- Type label for a robot's magnetic gripper, to be read from the side with the air ports.
- It sits on a round waist, 97 mm in diameter, between two square flanges. The waist is 12.5 mm high, with 0.5 mm fillets at both ends.
- At the middle of each side the flanges stand 1.5 mm proud of the waist; nothing may stick out past them.
- Oil mist, wiping with rags, 0 to 60 °C.
- 400 a year, in small batches with changing text.

Small batches with changing text rule out a dedicated cutting die, so the label is laser-cut from self-adhesive polyester film. The film is laminated to stand up to oil and rags.

The straight part of the waist is 12.5 − 2 x 0.5 = 11.5 mm high. A label of that height has no room to spare: a waist turned 0.2 mm short, or a label stuck on slightly askew, already puts an edge on a fillet, where it rides up and lifts. So the label is 11.5 − 2 x 0.5 = 10.5 mm high, which leaves 0.5 mm at each edge. It wraps 120° of the waist, about 102 mm long, which faces the port side and leaves the rest bare.

At 0.3 mm thick it lies well inside the 1.5 mm recess, so neighbouring tools don't scrape it. The corners are rounded to R1.5, because a square corner is where a rag starts to peel a label.

The model, in build123d:

```python
"""Label. Wrapped round the z axis, from +x on; the waist's lower fillet ends at z = 0."""

from build123d import *

HEIGHT = 70  # gripping face to mounting face
CAP_H = 17
BODY_H = HEIGHT - CAP_H
LOWER_T = 26.5
UPPER_T = 14
WAIST_D = 97
WAIST_R = 0.5
LABEL_T = 0.3  # laminated, thicker than a plain film
LABEL_ROOM = 0.5  # between each edge and the fillet, for a short waist or a label stuck on askew
LABEL_H = BODY_H - UPPER_T - LOWER_T - 2 * (WAIST_R + LABEL_ROOM)
LABEL_ARC, LABEL_R = 120, 1.5  # degrees round the waist, and its corners

with BuildPart() as label:
    with BuildSketch(Plane.XZ):
        with Locations((WAIST_D / 2, LABEL_ROOM)):
            Rectangle(LABEL_T, LABEL_H, align=Align.MIN)
    revolve(axis=Axis.Z, revolution_arc=LABEL_ARC)
    fillet(label.edges().sort_by(SortBy.LENGTH)[:4], LABEL_R)

result = label.part
```
